This part steadies the rear end of a hollow shaft in a robot joint and carries the sensor that reads its angle. From the shaft axis, four M3 studs stand at 50 mm radius, at 45°, 135°, 225° and 315°; the shaft runs in a flanged bearing of 23 mm outside diameter; the sensor, 8 x 16 mm, needs two M2 threads at x = -19.5, y = ±5.5 mm, and its screws reach 2 mm past it. A wire clip for a 3 mm hole and a 2 mm panel belongs at 21 mm radius, -90°. A solenoid 11 x 12 mm passes through the plane at 29 mm radius, +90°, and the housing wall leaves 55 mm radius. Loads are a few newtons, and 12,000 are needed a year.

Everything sits in one plane and the loads are small, so this is a flat stamping with no bends to spoil the sensor's height. The 5052-H32 sheet is 2 mm thick: that suits the clip's barb and gives the M2 screws five turns of thread.

Four arms, 8.6 mm wide, run straight from a 32 mm hub to the studs. They end at 53.5 mm radius, inside the housing wall. The open quarter at +90° lets the solenoid through with about 8 mm to the nearest arm.

The hub leaves 4.5 mm of metal round the 23 mm bearing hole. On one side it widens into a 19 mm tongue that supports the whole sensor, and a short arm at -90° holds the clip. Because bearing hole and sensor holes lie in the same blank, the tool fixes their spacing.

CAD program (CadQuery, mm):

```python
"""Large encoder bracket."""

import cadquery as cq

BRACKET_T = 2
READER_HOLES = (-5.5, 5.5)

tube_bearing_d = 23
magnet_r = 15
clip_r = 21
post_r = 50
reader_x = -magnet_r - 4.5

bracket = cq.Workplane("XY").circle(tube_bearing_d / 2 + 4.5).extrude(BRACKET_T)

# arms to the posts
for angle in (45, 135):
    arms = (
        cq.Workplane("XY")
        .slot2D(2 * (post_r - 0.8 + 4.3), 2 * 4.3, angle)
        .extrude(BRACKET_T)
    )
    bracket = bracket.union(arms)

# arm to the wire clip
clip_arm = (
    cq.Workplane("XY")
    .center(0, -clip_r / 2)
    .slot2D(clip_r + 2 * 4.5, 2 * 4.5, 90)
    .extrude(BRACKET_T)
)

# the reader's seat
reader_seat = (
    cq.Workplane("XY")
    .center(reader_x / 2 - 2, 0)
    .rect(4 - reader_x, 19)
    .extrude(BRACKET_T)
    .edges("|Z")
    .fillet(2)
)

bracket = bracket.union(clip_arm).union(reader_seat)

# holes: posts, wire clip, the reader's threads, the tube's bearing
result = (
    bracket
    .polarArray(post_r, 45, 360, 4).circle(3.2 / 2).cutThruAll()
    .pushPoints([(0, -clip_r)]).circle(3 / 2).cutThruAll()
    .pushPoints([(reader_x, y) for y in READER_HOLES]).circle(2 / 2).cutThruAll()
    .pushPoints([(0, 0)]).circle(tube_bearing_d / 2).cutThruAll()
)
```
